Design one post that serves two places in a crop-spraying drone, 2,400 a year.
- Six stand between the frame's two 3 mm plates, whose inner faces are 78 mm apart. The plates have 4.3 mm holes. A hatch on top is fixed to the same posts and is often taken off.
- Six hang below the lower plate and carry a 1.5 mm battery tray with 4.5 mm holes, its floor 78 mm below the plate.
- Tray and batteries weigh 7.3 kg. Allow for 3 g in any direction.
- Two of the hanging posts stand between battery packs that are 10 mm apart, and something soft must lie between post and pack.
- Rain and spray chemicals reach the lower six.

Both places need the same 78 mm, so one part does for all twelve. I turn it from 8 mm 6061 bar and anodise it. At 8 mm it leaves room for a 1 mm rubber sleeve in the 10 mm gap between the packs.

The hanging posts have the harder job. At 3 g sideways each takes 7.3 x 9.81 x 3 / 6 = 36 N. As a plain cantilever that gives 36 x 78 = 2.8 N m, and 59 MPa in the section round the thread, far below the alloy's yield.

Each end has an M4 thread 8.5 mm deep, with its core hole a little deeper for the tap. Separate threads let the hatch come off while the lower screw stays tight. The ends are faced square and chamfered 0.4 mm.

The model, in build123d:

```python
"""Spacer."""

from build123d import *

BAY_H = 78
SPACER_D = 8
PITCH = {3: 0.5, 4: 0.7, 5: 0.8, 6: 1, 8: 1.25}
PLATE_TAP = 8.5
EDGE_BREAK = 0.4
UP, DOWN = (Align.CENTER, Align.CENTER, Align.MIN), (Align.CENTER, Align.CENTER, Align.MAX)


def drill(diameter, depth):
    """A hole down from each current location."""
    Cylinder(diameter / 2, depth, align=DOWN, mode=Mode.SUBTRACT)


def core_depth(size, depth):
    return depth + 2 * PITCH[size]


def tap(size, depth):
    """A blind tapped hole with its core hole, down from each current location."""
    drill(size, depth)
    drill(size - PITCH[size], core_depth(size, depth))


with BuildPart() as spacer:
    Cylinder(SPACER_D / 2, BAY_H, align=UP)
    chamfer(spacer.edges().filter_by(GeomType.CIRCLE), EDGE_BREAK)
    with Locations(Pos(0, 0, BAY_H), Rot(180, 0, 0)):
        tap(4, PLATE_TAP)

result = spacer.part
```
